When a small quadcopter drifts against a wall, this part should touch it before the propeller does. Each rotor has one; owners push it on and pull it off by hand, outward along the arm. Use the rotor's axis, and the mid-height of the two slots that receive the part. The round pod there has a radius of 10.9 mm. The slots run inward parallel to the arm, 3.5 to 6.05 mm either side of its centreline, and open into the hollow pod 3.9 mm from the axis. Looking outward from the rotor's axis, the left one is 3.3 mm high, the right one 2.5 mm. The blades sweep a radius of 55.6 mm, 18 to 28 mm above the slots. Walls can come from any direction within 57° of the arm's. It gets knocked daily and every gram counts. 800,000 a year.

Daily knocks and low weight point to polypropylene, which bends and springs back. The rim is an arc of 103° that flares out at its ends, at least 10.8 mm outside the blade tips, on two spokes set 33° either side of the arm. It runs below the blades, so it keeps walls away but not things that reach in at blade height.

The bars are ovals 1.8 to 3.4 mm thick, so the mould can part along their middles and follow the rim's wave without slides. The spokes grow thinner toward the rim, where the bending is least.

A bracket 1.8 mm thick hugs the pod over 92° and takes inward blows. Two prongs, 2 mm thick, enter the slots, and 0.4 mm barbs on their outer sides catch behind the slots' inner ends. The prongs flex inward to pass. They are 3.2 and 2.4 mm high, so the guard doesn't go in upside down. I expect about 4 N to fit it and 13 N to pull it off, to be tested.

The model, in build123d:

```python
"""Guard. The origin is on the rotor's axis, 13.7 mm below the slots' mid-height; x points outward along the arm, z up."""

import math
from functools import cache
from build123d import *

GUARD_Z, SPOKE_ANGLE, BRACKET_ANGLE, BRACKET_R, BRACKET_T, BRACKET_H = 13.7, 33, 46, 11.05, 1.8, 3.4
RIM = [(0, 67.8, 24.8, 2.2, 2.6), (12, 67.5, 22.9, 2.2, 2.6), (24, 68, 19.3, 2.2, 2.6), (33, 69.2, 18.6, 2.3, 2.6), (42, 73, 20.2, 2.2, 2.7), (51.5, 78, 28.8, 1.8, 2.4)]
SPOKE = [(12, GUARD_Z, 3.4, 2.9), (30, GUARD_Z, 3.1, 3.2), (45, 13.9, 2.8, 3.1), (54, 14.9, 2.5, 2.8), (62, 16.6, 2.3, 2.4), (69.2, 18.6, 2.1, 2)]
PRONG_Y, PRONG_T, PRONG_END, BARB_X, BARB_H = 5, 2, 2, 3.9, 0.4
PRONG_H = {1: 3.2, -1: 2.4}  # by side: upside down, the tall prong doesn't enter the low slot


def slope(degrees):
    return math.tan(math.radians(degrees))


def polar(radius, degrees, z=0.0):
    return Vector(radius * math.cos(math.radians(degrees)), radius * math.sin(math.radians(degrees)), z)


def eased(rows, stations):
    """Rows at the given stations, on curves through the given rows that never overshoot them."""
    rates = [[(v - u) / (b[0] - a[0]) for u, v in zip(a, b)] for a, b in zip(rows, rows[1:])]
    slopes = [rates[0], *([2 * p * q / (p + q) if p * q > 0 else 0 for p, q in zip(a, b)] for a, b in zip(rates, rates[1:])), rates[-1]]
    out = []
    for s in stations:
        k = max(0, min(len(rows) - 2, sum(row[0] <= s for row in rows) - 1))
        h = rows[k + 1][0] - rows[k][0]
        t = (s - rows[k][0]) / h
        out.append([(1 + 2 * t) * (1 - t) ** 2 * a + t * (1 - t) ** 2 * h * p + t * t * (3 - 2 * t) * b + t * t * (t - 1) * h * q for a, b, p, q in zip(rows[k], rows[k + 1], slopes[k], slopes[k + 1])])
    return out


def spaced(first, last, count):
    return [first + (last - first) * k / (count - 1) for k in range(count)]


def bar_section(centre, across, width, depth):
    """A guard's bar in section: an oval."""
    ring = [centre + across * (u * width) + Vector(0, 0, v * depth) for u, v in ((0.43, 0.26), (0, 0.5), (-0.43, 0.26), (-0.5, 0), (-0.43, -0.26), (0, -0.5), (0.43, -0.26), (0.5, 0), (0.43, 0.26))]
    return Wire([Edge.make_three_point_arc(*ring[k:k + 3]) for k in (0, 2, 4, 6)])


RIM_ROWS = [(-a, *rest) for a, *rest in reversed(RIM[1:])] + RIM


def guard_rim():
    return Solid.make_loft([bar_section(polar(r, a, z), polar(1, a), w, h) for a, r, z, w, h in eased(RIM_ROWS, spaced(-RIM[-1][0], RIM[-1][0], 61))])


def guard_spoke(angle):
    return Solid.make_loft([bar_section(polar(r, angle, z), polar(1, angle + 90), w, h) for r, z, w, h in eased(SPOKE, spaced(SPOKE[0][0], SPOKE[-1][0], 9))])


@cache
def make_guard():
    with BuildPart() as guard:
        with BuildSketch(Plane(x_dir=polar(1, -BRACKET_ANGLE), z_dir=polar(1, -BRACKET_ANGLE - 90), origin=(0, 0, 0))):  # the bracket hugs the pod
            with Locations((BRACKET_R + BRACKET_T / 2, GUARD_Z)):
                RectangleRounded(BRACKET_T, BRACKET_H, 0.5)
        revolve(axis=Axis.Z, revolution_arc=2 * BRACKET_ANGLE)
        add([guard_spoke(SPOKE_ANGLE), guard_spoke(-SPOKE_ANGLE)])
        add(guard_rim())
        inner, outer = PRONG_Y - PRONG_T / 2, PRONG_Y + PRONG_T / 2
        root = lambda y: (math.sqrt((BRACKET_R + BRACKET_T / 2) ** 2 - y ** 2), y)
        crest = BARB_X - BARB_H / slope(55)
        corners = [root(inner), root(outer), (BARB_X, outer), (crest, outer + BARB_H), (crest - 0.3, outer + BARB_H), (PRONG_END, outer - 0.2), (PRONG_END, inner + 0.4), (BARB_X, inner)]
        for side, h in PRONG_H.items():
            with BuildSketch(Plane.XY.offset(GUARD_Z)):
                Polygon(*[(x, side * y) for x, y in corners[::side]], align=None)
            extrude(amount=h / 2, both=True)
    return guard.part


result = make_guard()
```
